Two levelling rods keep a robot's wrist horizontal. Each rod end needs a pin that sticks out from a lever on one side only: four per robot, 1,600 a year.

Take the lever's face as datum. Behind it is a 20 mm bore, 19 mm deep. One lever is ductile iron; the other three are cast aluminium, and their bores have a 9 mm hole through the floor to the back. In front is the rod end's ball, 20 mm bore and 25 mm wide, with its middle 18 mm from the face. The rod end's housing is 50 mm across and 18 mm wide, and tilts slightly.

The rod pushes and pulls with up to 4.6 kN, square to the pin. The ball must not creep along the pin, yet must come off for repair. The pin itself should never work loose, even in aluminium.

This is a cantilever, so the section at the lever's face decides. The moment there is 4.6 kN × 18 mm = 83 N m. On 20 mm with a 6.8 mm tapping hole up its middle, that gives about 107 MPa, comfortable for 42CrMo4 bar.

The press seat is 20.05 mm and 18 mm long. Reversing load could work a plain press fit loose in aluminium, so the inner end has an M8 thread. A bolt from behind pulls the 27 mm collar hard against the lever. The iron lever uses the same pin without the bolt.

The collar is 5.5 mm long and puts the ball's middle 18 mm out; its outer edge is chamfered toward the ball. The journal is ground to 19.98 mm so that the ball slides off. It ends 0.3 mm short of the ball's face, so a washer on the outer M8 thread clamps the ball and not the pin.

The model, in FreeCAD:

```python
"""Rod pin."""

import math
import FreeCAD as App
import Part
from FreeCAD import Vector

LEVER_FAR = 116
ROD_Y = 134
BEARING_SLIP = 0.02
PRESS = 0.05
PITCH = {2: 0.4, 3: 0.5, 4: 0.7, 5: 0.8, 6: 1, 8: 1.25, 10: 1.5, 12: 1.75}
DRILL_POINT = 140
BALL_WIDE = 25
PIN_D = 20
PIN_SUNK = 18
PIN_COLLAR = 27


def up(z, x=0, y=0):
    return App.Placement(Vector(x, y, z), App.Rotation())


def down(z, x=0, y=0):
    return App.Placement(Vector(x, y, z), App.Rotation(Vector(1, 0, 0), 180))


def round_body(section):
    """A half section of (r, height) corners, turned about the z axis."""
    points = [Vector(r, 0, z) for r, z in section]
    face = Part.Face(Part.makePolygon(points + points[:1]))
    return face.revolve(Vector(0, 0, 0), Vector(0, 0, 1), 360)


def pilot(d, depth):
    """The drill's diameter, and the depth to which it is full."""
    return round(d - PITCH[d] + 0.01, 1), depth + 3 * PITCH[d]


def tapped_hole(face, d, depth):
    """The metal that a blind tapped hole takes away."""
    drill, deep = pilot(d, depth)
    tip = deep + drill / 2 / math.tan(math.radians(DRILL_POINT / 2))
    hole = round_body([(0, -tip), (drill / 2, -deep), (drill / 2, -depth), (d / 2, -depth), (d / 2, 2), (0, 2)])
    return hole.transformed(face.toMatrix())


PIN_PRESS_R, PIN_SEAT_R = (PIN_D + PRESS) / 2, (PIN_D - BEARING_SLIP) / 2
BALL_FROM = ROD_Y - BALL_WIDE / 2 - LEVER_FAR
PIN_TO = BALL_FROM + BALL_WIDE - 0.3
ROD_PIN = [
    (0, -PIN_SUNK),
    (PIN_PRESS_R - 0.6, -PIN_SUNK),
    (PIN_PRESS_R, 1.5 - PIN_SUNK),
    (PIN_PRESS_R, 0),
    (PIN_COLLAR / 2, 0),
    (PIN_COLLAR / 2, BALL_FROM - 1.5),
    (PIN_COLLAR / 2 - 1.5, BALL_FROM),
    (PIN_SEAT_R, BALL_FROM),
    (PIN_SEAT_R, PIN_TO - 0.8),
    (PIN_SEAT_R - 0.8, PIN_TO),
    (0, PIN_TO),
]

end_screw = tapped_hole(up(PIN_TO), 8, 17)
bolt = tapped_hole(down(-PIN_SUNK), 8, 15)

pin = round_body(ROD_PIN).cut(end_screw).cut(bolt)

result = pin
Part.show(result)
```
